Hides and covers the screw in the middle of a hand dial on an outdoor robotic mower. Service staff take it off to reach the screw, and it must go back on without tools.

- Dial: a round recess Ø22.2 and 1.5 deep in its top. Datum: the recess's floor, on the axis.
- A bore of Ø11.5 at its narrowest leads down from the floor to the screw's seat, 5.5 below.
- Screw head: Ø7.4, with a straight side 1.9 high above the seat.
- Nothing may stand above the dial's top.
- Rain, sun and frost; 30,000 a year.

The screw's head is there anyway, so the cap grips it. A sleeve under the disc is stretched over the head: its bore of 6.9 to 7.1 against 7.4 is a stretch of about 5%. Silicone takes that for years outdoors and lets go when the cap is pulled.

The sleeve is 5.2 long. It ends 0.3 above the screw's seat, so it covers 1.6 of the head's straight side and never holds the disc off its floor. Outside it is 10.4 to 10.6, which leaves room in the bore for the stretch.

The disc is Ø22 and 1.1 thick. A low bead near its edge rises to 1.5, level with the dial's top. The cap is pressed in a simple mould; the soft sleeve needs no slide.

The part in CadQuery (millimetres):

```python
"""Dial cap."""

import cadquery as cq

CAP_D = 22


def turned(profile):
    """A solid of revolution about z through corners (r, z)."""
    return cq.Workplane("XZ").polyline(profile).close().revolve(360, (0, 0, 0), (0, 1, 0))


cap = turned([(0, 0), (CAP_D / 2, 0), (CAP_D / 2, 1.1), (CAP_D / 2 - 1, 1.5), (CAP_D / 2 - 2, 1.1), (0, 1.1)])
cap = cap.union(turned([(3.55, -5.2), (5.2, -5.2), (5.3, 0), (3.45, 0)]))  # a soft sleeve that is stretched over the screw's head

result = cap
```
